A mower carries its knife-changing lever on one of its frame stays. Two clamps, 111 mm apart, hold the lever's straight shank.

- The stay is a steel flat bar 30 mm wide, and its face is the datum.
- The shank is a 14 mm round rod, lying along the bar with its axis 26 mm off the face.
- The lever slides in endways and must be released with a small spanner, reached from the side away from the bar.
- It weighs 0.7 kg; jolts on the road reach twice its weight.
- It must not rattle loose in work.
- Exposed to rain and crop juice.

Required: 800 a year.

The load is tiny, 0.7 kg at twice its weight, or 14 N over two clamps, so what matters is a firm grip and a simple part. I cut a lug from 12 mm S235 plate by laser and weld its edge to the bar.

The eye is 15 mm, which lets a muddy 14 mm rod slide through. An M6 screw from the outer end presses the rod against the side of the eye nearest the bar. I put the eye's centre at 26.5 mm, so the pressed rod comes to rest at exactly 26.

Left to itself, that screw could shake loose, and once both have slackened the lever can slide out. So each screw gets a thin M6 lock nut, 3.2 mm thick, tightened against the lug's outer end. From the rod to that end is 13 mm. An M6 x 16 would leave only 3 mm under its head, too little for the nut, so the screw is an M6 x 20. It leaves 7 mm, which takes the nut and keeps it clear of the last 3 mm under the head, where the thread runs out. The same 10 mm spanner slackens first the nut, then the screw.

The lug is 46 mm high. That leaves 12 mm of thread above the eye, twice the screw's diameter. At 36 mm wide it has 10.5 mm of steel on each side of the eye and stands 3 mm past the bar's edges. The outer corners are rounded to 8 mm, as hands reach past them.

The model, in FreeCAD:

```python
"""Lever clamp."""

import FreeCAD as App
import Part
from FreeCAD import Vector

LEVER_D = 14
CLAMP_W = 36
CLAMP_H = 46
CLAMP_T = 12
CLAMP_EYE = 26

clamp = Part.makeBox(CLAMP_H, CLAMP_W, CLAMP_T, Vector(0, -CLAMP_W / 2, 0))
corners = [
    e
    for e in clamp.Edges
    if e.BoundBox.ZLength > CLAMP_T / 2 and e.CenterOfMass.x > CLAMP_H / 2
]
clamp = clamp.makeFillet(8, corners)

lever_hole = Part.makeCylinder(
    (LEVER_D + 1) / 2, CLAMP_T + 2, Vector(CLAMP_EYE + 0.5, 0, -1)
)
clamp = clamp.cut(lever_hole)

# for an M6 x 20 screw with a thin lock nut on the outer end
screw_hole = Part.makeCylinder(
    6 / 2, CLAMP_H - CLAMP_EYE, Vector(CLAMP_H, 0, CLAMP_T / 2), Vector(-1, 0, 0)
)
result = clamp.cut(screw_hole)

Part.show(result)
```
